A robot hand has to be fixed to the nose of the servo that works its fingers, without touching the discs that turn on both sides of that servo. From the shaft axis and the case's mid-height: the case is 20 mm wide and 40.5 mm high and ends 10 mm ahead. The drive disc, 20.5 mm across, starts 23.5 mm up, over a 15 mm boss; the free disc starts 22.5 mm down, over a 9 mm boss. Screws of 2 mm can enter the drive face 8 mm ahead and the other face 13 mm behind, each at 7.5 mm either side. Another bracket begins 18 mm behind. The hand's heel bears on a plane 15 mm ahead, with three M2 screws 2 mm toward the back of the hand, at heights of -9, -2.5 and 4 mm. A strap to the thumb, 3.5 mm wide, passes the upper corner on that side; its way must stay free from 10.5 mm ahead, 5.8 mm toward the back of the hand and 14 mm up. Stall puts 1.47 N m about the shaft between hand and case. Yearly need: 500, for indoor use.

Only 3.25 mm lies between the case and the drive disc, and 2.25 mm on the other side, so the bracket must be thin. I use 1.5 mm aluminium 5052-H32, laser-cut and bent into a U with 0.1 mm of play a side.

The two legs differ because the screw holes do. A short tab, cut out round the 15 mm boss, reaches the front pair. On the other face two long prongs pass the 9 mm boss in a 9.4 mm slot and end 15.5 mm behind the shaft. The tab's screws need low heads: 0.8 mm clears the disc, while an ordinary 1.66 mm head would all but rub.

One corner is notched for the thumb's strap. That side is the weakest: with half the stall torque in each half of the web, 12.2 mm is left between notch and bend holes, and the twist gives 3 × 735 / (12.2 × 1.5²) = 80 MPa, below yield in shear.

CAD program (CadQuery, mm):

```python
"""Wrist bracket. Slides over the nose of the hand servo: two long prongs under the idler disc, a short tab under the drive disc."""

from math import cos, radians, sin, tan
import cadquery as cq

CASE_L, CASE_W, CASE_H = 40, 20, 40.5
CASE_TOP, CASE_SIDE = CASE_H / 2, CASE_W / 2
CASE_R = 1.5
POST_Y, POST_NEAR, POST_FAR = 7.5, 8, -28
NEAR_HOLES = [(POST_NEAR, POST_Y), (POST_NEAR, -POST_Y)]
FAR_HOLES = [(POST_FAR, POST_Y), (POST_FAR, -POST_Y)]
IDLER_HOLES = [(POST_FAR + 2 * POST_Y, y) for _, y in FAR_HOLES]  # with the far pair, a square of 15
BOSS_D = 15
IDLER_BOSS_D = 9
SHEET, K_FACTOR = 1.5, 0.38  # every inside radius is one thickness
M2_CLEAR = 2.2
FIT = 0.1  # play of each cheek of a bracket on its case or disc, which the screws draw shut
CASE_SPAN = CASE_H + 2 * FIT
BEND_HOLE = 1.8
WRIST_WEB, WRIST_TAB, WRIST_PRONG = 15, 5.5, -15.5  # along x: the outer face of the web, the rear edge of the tab, the ends of the prongs
WRIST_BEND_HOLES = (-3, 3)
WRIST_NOTCH, WRIST_NOTCH_R = (10.5, -5.8, 14), 2.5  # its corner, and the rounding of the tab beside it: the way of the thumb tie
HEEL_HOLES = [(-2, z) for z in (-9, -2.5, 4)]


def channel(centre, inside, width, t):
    """The closed channel of a folded strip; the outline of the cheeks cuts the U from it."""
    core = cq.Workplane().box(inside[0], width, inside[1]).edges("|Y").fillet(t)
    return (
        cq.Workplane()
        .box(inside[0] + 2 * t, width, inside[1] + 2 * t)
        .edges("|Y")
        .fillet(2 * t)
        .cut(core)
        .translate(centre)
    )


def bend_hole(origin, outward, inward, angle=90):
    """A hole in the middle of a bend, which eases it and gapes as it is folded. origin: where the bend begins on the inner face; outward: the way the plate runs on; inward: the side it bends to."""
    origin, outward, inward = cq.Vector(*origin), cq.Vector(*outward), cq.Vector(*inward)
    way = outward * sin(radians(angle / 2)) - inward * cos(radians(angle / 2))
    middle = cq.Plane(origin + inward * SHEET, outward.cross(inward), way)
    gape = tan(BEND_HOLE / 2 / (SHEET * (1 + K_FACTOR)))
    sections = []
    for r in (0.6 * SHEET, 2.1 * SHEET):
        circle = cq.Wire.makeCircle(BEND_HOLE / 2, cq.Vector(0, 0, r), cq.Vector(0, 0, 1))
        stretch = cq.Matrix([[1, 0, 0, 0], [0, r * gape / (BEND_HOLE / 2), 0, 0], [0, 0, 1, 0]])
        sections.append(circle.transformGeometry(stretch))
    return cq.Workplane(obj=cq.Solid.makeLoft(sections).moved(middle.location))


inner = WRIST_WEB - SHEET

upper = (
    cq.Workplane()
    .box(WRIST_WEB, CASE_W, CASE_H, centered=(False, True, False))
    .translate((WRIST_TAB, 0, 0))
    .edges("|Z and <X")
    .fillet(CASE_R)
    .cut(cq.Workplane().circle(BOSS_D / 2 + 0.2).extrude(CASE_H))
    .cut(cq.Workplane().pushPoints(NEAR_HOLES).circle(M2_CLEAR / 2).extrude(CASE_H))
)

slot = (
    cq.Workplane()
    .center(WRIST_PRONG, 0)
    .slot2D(-2 * WRIST_PRONG + IDLER_BOSS_D + 0.4, IDLER_BOSS_D + 0.4)
    .extrude(-CASE_H)
)
lower = (
    cq.Workplane()
    .box(CASE_L, CASE_W, CASE_H, centered=(False, True, False))
    .translate((WRIST_PRONG, 0, -CASE_H))
    .cut(slot)
    .edges("|Z and <X")
    .fillet(CASE_R)
    .cut(cq.Workplane().pushPoints(IDLER_HOLES).circle(M2_CLEAR / 2).extrude(-CASE_H))
)

notch = (
    cq.Workplane()
    .box(CASE_W, CASE_W, CASE_W, centered=False)
    .translate((WRIST_NOTCH[0], WRIST_NOTCH[1] - CASE_W, WRIST_NOTCH[2]))
)
bracket = (
    channel((inner - CASE_L / 2, 0, 0), (CASE_L, CASE_SPAN), CASE_W, SHEET)
    .intersect(upper.union(lower))
    .cut(notch)
    .edges("|Z")
    .edges(cq.selectors.NearestToPointSelector((WRIST_NOTCH[0], -CASE_SIDE, CASE_TOP)))
    .fillet(WRIST_NOTCH_R)
)

for y in WRIST_BEND_HOLES:
    for side in (1, -1):
        bracket = bracket.cut(bend_hole((inner - SHEET, y, side * CASE_SPAN / 2), (1, 0, 0), (0, 0, -side)))

heel_holes = (
    cq.Workplane("YZ")
    .workplane(offset=inner)
    .pushPoints(HEEL_HOLES)
    .circle(M2_CLEAR / 2)
    .extrude(SHEET)
)
result = bracket.cut(heel_holes)
```
